This is the housing of a small double-acting air cylinder. Depths are from its front face, radii from the bore's axis.

- Piston: 11.92 mm lands and a rubber seal, in a 12 H8 bore; its rear stop meets a floor at 39 mm.
- Collar: 12.9 mm flange from 2.2 to 4.0 mm, then an 11.94 mm pilot with an O-ring.
- A bought retaining ring for a 13 mm bore, 1 mm thick and open over 80°, holds the collar; its front face lies at 1.2 mm.
- Air enters at 11 and 36.5 mm through M5 fittings (ISO 16030, 4 mm of full thread). Their holes into the bore are 1.2 mm.
- Two M3 cap screws, 22 mm apart on a diagonal, from either end.
- Two switches side by side, 5.4 mm apart, or one at the opposite corner: 4.3 mm round grooves, 3.1 mm mouths, centres 11.15 mm from the bore's axis, measured square to the mouths.
- 1.5 MPa proof; one 1,300 N blow on the ring.
- Room 28 x 28 x 48 mm; 60,000 a year.

Three switch grooves along the whole length call for an extrusion: at 60,000 a year the die is soon paid, and no groove is milled. The section is a 25 mm square with the screws on one diagonal and the grooves on the other. Two channels beside the single groove leave an 8 mm rib and save metal.

The bore is blind with a 4 mm rear wall, so only the front needs closing. A 13 mm recess, 4.2 mm deep, ends in a step that stops the collar on its way in. The ring's groove is 13.6 mm across and 1.1 mm wide. The ring's 280° bear on 9.7 mm² of its side, so 1,300 N gives 134 MPa, which is why I choose 6061-T6.

Each port is drilled 6 mm deep with a flat end, which leaves 0.5 mm to the bore, and a 1.2 mm hole goes through. The bore is honed, hard anodised and polished to Ra 0.4 for the seal. A 30 degree lead-in protects the rubber on entry. Further in, the piston seal must cross the front port's 1.2 mm hole, where a sharp edge could nick it. An abrasive brush therefore rounds the edges of both ports' holes in the bore by 0.1 mm, after honing and before anodising.

CAD program (CadQuery, mm):

```python
"""Body."""

from math import radians, sqrt, tan
import cadquery as cq

BREAK = 0.2
BORE = 12
LEAD_IN = 30  # degrees, at the step where the seals enter the bore
SIDE, LENGTH, CORNER_R = 25, 43, 3
DIAGONAL = 45
CREST = 13.2  # from the bore's axis to the face with two grooves
SHOULDER, RIB_W, RIB_TIP, RIB_R = 7.8, 8, 14.2, 0.6
GROOVE_D, GROOVE_MOUTH, GROOVE_OUT, GROOVE_PITCH = 4.3, 3.1, 11.15, 5.4
LIP_R, MOUTH_R, ROOT_R = 0.15, 0.4, 0.2
BOLT_PITCH, BOLT_D, CBORE_D, CBORE_DEEP = 22, 3.5, 6.5, 3.5  # for ISO 4762 M3, from either end
CBORE_BREAK, BOLT_CHAMFER = 0.2, 0.4
RECESS_D, RECESS_CHAMFER = 13, 0.3
RING_GROOVE_D, RING_GROOVE_W, RING_AT = 13.6, 1.1, 1.2  # DIN 472 groove for a 13 mm bore; at its least depth the 6061-T6 lip bears 1.8 kN
STEP_AT, STEP_LEAD = 4.2, 0.25  # stops the collar as it is pushed in; the bore's lead-in
FLOOR_AT = 39  # closed rear wall
PORT_AT = (11, LENGTH - 6.5)  # front and rear, on the left flat
PORT_D, PORT_PITCH, PORT_THREAD, PORT_DRILLED, ORIFICE_D = 5, 0.8, 4.8, 6, 1.2  # M5 x 0.8: 4 of full thread for an ISO 16030 stud that seals on the flat, and the tap's lead of one pitch
ORIFICE_R = 0.1  # brushed onto the small drillings' edges in the bore, before anodising


def ramp(rise):
    """Length of a seal's lead-in that rises so far."""
    return rise / tan(radians(LEAD_IN))


def switch_groove(x, way):
    """Cutter for a switch groove that opens towards +Y or -Y."""
    half = GROOVE_MOUTH / 2
    neck = GROOVE_OUT + sqrt((GROOVE_D / 2) ** 2 - half**2)
    outside = GROOVE_OUT + GROOVE_D
    return (
        cq.Workplane("XY")
        .moveTo(x - half, way * neck)
        .threePointArc((x, way * (GROOVE_OUT - GROOVE_D / 2)), (x + half, way * neck))
        .lineTo(x + half, way * outside)
        .lineTo(x - half, way * outside)
        .close()
        .extrude(-LENGTH)
    )


def corners(y):
    """Picks the edges at this height of the profile."""
    return lambda e: abs(e.Center().y - y) < 0.01


# The extruded profile, before it is turned onto the diagonal
body = (
    cq.Workplane("XY")
    .polygon(4, SIDE * sqrt(2))
    .extrude(-LENGTH)
    .edges("|Z and (<X or >X)")
    .fillet(CORNER_R)
    .intersect(
        cq.Workplane("XY")
        .box(2 * SIDE, RIB_TIP + CREST, LENGTH, centered=(True, False, False))
        .translate((0, -RIB_TIP, -LENGTH))
    )
)
# A V channel on each side of the rib
body = body.cut(
    cq.Workplane("XY")
    .pushPoints([(side * (RIB_W + SIDE) / 2, -SHOULDER - SIDE / 2) for side in (1, -1)])
    .rect(SIDE, SIDE)
    .extrude(-LENGTH)
)
# Switch grooves
for x, way in ((GROOVE_PITCH / 2, 1), (-GROOVE_PITCH / 2, 1), (0, -1)):
    body = body.cut(switch_groove(x, way))

body = (
    body.edges("|Z")
    .filter(lambda e: e.Center().y < 1 - RIB_TIP and abs(e.Center().x) > RIB_W / 4)
    .fillet(RIB_R)
    .edges("|Z")
    .filter(corners(-RIB_TIP))
    .filter(lambda e: abs(e.Center().x) < RIB_W / 4)
    .fillet(MOUTH_R)
    .edges("|Z")
    .filter(corners(-SHOULDER))
    .fillet(ROOT_R)
    .edges("|Z")
    .filter(corners(CREST))
    .fillet(LIP_R)
    .rotate((0, 0, 0), (0, 0, 1), DIAGONAL)
)

# Bore, collar recess and ring groove
body = body.cut(
    cq.Workplane("XZ")
    .polyline([
        (0, 0), (RECESS_D / 2 + RECESS_CHAMFER, 0), (RECESS_D / 2, -RECESS_CHAMFER), (RECESS_D / 2, -STEP_AT),
        (BORE / 2 + STEP_LEAD, -STEP_AT), (BORE / 2, -STEP_AT - ramp(STEP_LEAD)), (BORE / 2, -FLOOR_AT), (0, -FLOOR_AT),
    ])
    .close()
    .revolve(360, (0, 0, 0), (0, 1, 0))
)
body = body.cut(cq.Workplane("XY", origin=(0, 0, -RING_AT)).circle(RING_GROOVE_D / 2).extrude(-RING_GROOVE_W))

# Mounting holes, counterbored from both ends
for z, way in ((0, 1), (-LENGTH, -1)):
    end = cq.Workplane(cq.Plane(origin=(0, 0, z), xDir=(1, 1, 0), normal=(0, 0, way)))
    body = (
        body.copyWorkplane(end)
        .rarray(BOLT_PITCH, 1, 2, 1)
        .cskHole(CBORE_D, CBORE_D + 2 * CBORE_BREAK, 90, CBORE_DEEP)
        .copyWorkplane(end.workplane(offset=-CBORE_DEEP))
        .rarray(BOLT_PITCH, 1, 2, 1)
        .cskHole(BOLT_D, BOLT_D + 2 * BOLT_CHAMFER, 90, LENGTH / 2)
    )

# Air ports, each with a small drilling into the bore
left = cq.Workplane(cq.Plane(origin=(-SIDE / 2, 0, 0), xDir=(0, 0, -1), normal=(-1, 0, 0)))
ports = [(at, 0) for at in PORT_AT]
body = (
    body.copyWorkplane(left)
    .pushPoints(ports)
    .cskHole(PORT_D, PORT_D + 2 * BREAK, 90, PORT_THREAD)
    .copyWorkplane(left)
    .pushPoints(ports)
    .hole(PORT_D - PORT_PITCH, PORT_DRILLED)
    .copyWorkplane(left)
    .pushPoints(ports)
    .hole(ORIFICE_D, SIDE / 2)
)
# Where the drillings meet the bore (the only edges that are neither straight nor round), so that the front one doesn't nick the piston seal
body = body.edges("%BSPLINE").fillet(ORIFICE_R)

result = body
```
